Twelve stacks, each 28 mm long and carrying one tooth, close into the ring-shaped iron core of a small servo motor; this is the sheet they are built from. The ring must press into a 54.00 mm housing bore with 0.08 mm of interference, and a rotor 25.4 mm across with a 26 mm bearing on it must pass through the middle. Each tooth takes a coil between 14.7 and 22.5 mm from the axis, wound before the ring is closed, and an end cap located behind the tooth at 24.3 mm. On the tooth's centreline a 2.5 mm pin reaches in to 26 mm from the axis. The rotor has eight poles and turns at up to 5000 rpm. The yearly need is 40.3 million sheets.

Eight poles at 5000 rpm reverse the flux at 333 Hz, so the core is of thin electrical steel, 0.5 mm M400-50A. Forty million sheets a year can only come from a progressive die, and the die should also do the stacking: two half-sheared pegs, 1.22 mm across and 0.25 high, press into the 1.2 mm hollows of the next sheet. If every sheet had pegs, each stack would lock onto the next one in the die. So the die has a punch that pierces 1.2 mm holes right through every 56th sheet in place of the pegs: they grip the pegs of the sheet before, and the stacks part at 28 mm. The program draws the sheet with pegs, or the 56th when ENDS_STACK is set to True.

The tooth is 3.8 mm wide, to leave room for copper, and spreads to 5.2 mm at the tip. The bore of 26.2 mm lets the bearing by and leaves 0.4 mm to the rotor.

One side edge has a round rib of 0.6 mm radius and the other a groove of 0.63, so neighbours slide together and line up. The end cap's slot, 2.2 × 1.1 mm, is kept short because the tooth's flux passes its ends. A keyway 2.6 mm wide, with its floor at 25.85, clears the pin; every sheet has it, so one die serves all twelve stacks.

The model, in FreeCAD:

```python
"""Stator lamination."""

import math
import FreeCAD as App
import Part
from FreeCAD import Vector

STATOR_D = 54  # the frame's bore
SHRINK_FIT = 0.08
KEYWAY = (2.6, 25.85)  # width, and its floor from the axis
BORE_D = 26.2  # lets the rear bearing through
TEETH = 12
LAMINATION_T = 0.5
TOOTH_W = 3.8
YOKE_X = 22.8  # from the axis to the yoke's flat inner face
TIP_X = 14.4  # where the tooth widens into its tip
TIP_W = 5.2
SLOT_R = 0.5
RIB_AT = 25.4
RIB_R = 0.6
GROOVE_R = 0.63
INTERLOCKS = ((15.2, 0), (21.8, 0))  # half-sheared pegs that lock each lamination into the next
INTERLOCK = (1.2, 0.25, 0.02)  # diameter, height, interference
ENDS_STACK = False  # True for every 56th sheet, which has through holes in place of pegs, so that the stacks part in the die
PEG_X = 24.3
PEG_SLOT = (2.2, 1.1)  # short, since the tooth's flux passes its ends on the way to the yoke
UP = Vector(0, 0, 1)


def polar(radius, angle):
    return radius * math.cos(math.radians(angle)), radius * math.sin(math.radians(angle))


def slope(angle):
    return math.tan(math.radians(angle))


def upright_edges(shape):
    return [e for e in shape.Edges if e.BoundBox.ZLength > LAMINATION_T / 2]


TIP_EDGE_X = TIP_X - (TIP_W - TOOTH_W) / 2  # the tip widens at 45 degrees


def segment():
    half = 180 / TEETH
    outer_r = (STATOR_D + SHRINK_FIT) / 2
    bore_r = BORE_D / 2
    side = [(math.sqrt(bore_r ** 2 - (TIP_W / 2) ** 2), TIP_W / 2), (TIP_EDGE_X, TIP_W / 2),
            (TIP_X, TOOTH_W / 2), (YOKE_X, TOOTH_W / 2),
            (YOKE_X, YOKE_X * slope(half)), polar(outer_r, half)]
    lower = [Vector(x, -y, 0) for x, y in side]
    upper = [Vector(x, y, 0) for x, y in side[::-1]]
    outer_arc = Part.Arc(lower[-1], Vector(outer_r, 0, 0), upper[0]).toShape()
    bore_arc = Part.Arc(upper[-1], Vector(bore_r, 0, 0), lower[0]).toShape()
    outline = Part.Wire(Part.makePolygon(lower).Edges + [outer_arc]
                        + Part.makePolygon(upper).Edges + [bore_arc])
    sheet = Part.Face(outline).extrude(UP * LAMINATION_T)
    corners = [e for e in upright_edges(sheet)
               if math.isclose(abs(e.CenterOfMass.y), TOOTH_W / 2, abs_tol=1e-4)]
    sheet = sheet.makeFillet(SLOT_R, corners)

    keyway = Part.makeBox(KEYWAY[0], KEYWAY[0], LAMINATION_T, Vector(KEYWAY[1], -KEYWAY[0] / 2, 0))
    keyway = keyway.makeFillet(0.25, upright_edges(keyway))
    return sheet.cut(keyway)


lamination = segment()

rib = Part.makeCylinder(RIB_R, LAMINATION_T, Vector(*polar(RIB_AT, 180 / TEETH), 0))
lamination = lamination.fuse(rib)

groove_at = Vector(*polar(RIB_AT, -180 / TEETH), 0)
groove = Part.makeCylinder(GROOVE_R, LAMINATION_T, groove_at)
groove.rotate(groove_at, UP, 180)  # keeps the cylinder's seam off the groove's wall
lamination = lamination.cut(groove)

slot_r = PEG_SLOT[1] / 2
slot_y = PEG_SLOT[0] / 2 - slot_r
a, b = Vector(PEG_X + slot_r, -slot_y, 0), Vector(PEG_X + slot_r, slot_y, 0)
c, e = Vector(PEG_X - slot_r, slot_y, 0), Vector(PEG_X - slot_r, -slot_y, 0)
peg_slot = Part.Wire([
    Part.LineSegment(a, b).toShape(),
    Part.Arc(b, Vector(PEG_X, PEG_SLOT[0] / 2, 0), c).toShape(),
    Part.LineSegment(c, e).toShape(),
    Part.Arc(e, Vector(PEG_X, -PEG_SLOT[0] / 2, 0), a).toShape(),
])
lamination = lamination.cut(Part.Face(peg_slot).extrude(UP * LAMINATION_T))

d, height, tight = INTERLOCK
for x, y in INTERLOCKS:
    at = Vector(x, y, 0)
    if not ENDS_STACK:
        lamination = lamination.fuse(Part.makeCylinder((d + tight) / 2, LAMINATION_T + height, at)).removeSplitter()
    lamination = lamination.cut(Part.makeCylinder(d / 2, LAMINATION_T if ENDS_STACK else height, at))

result = lamination.removeSplitter()
Part.show(result)
```
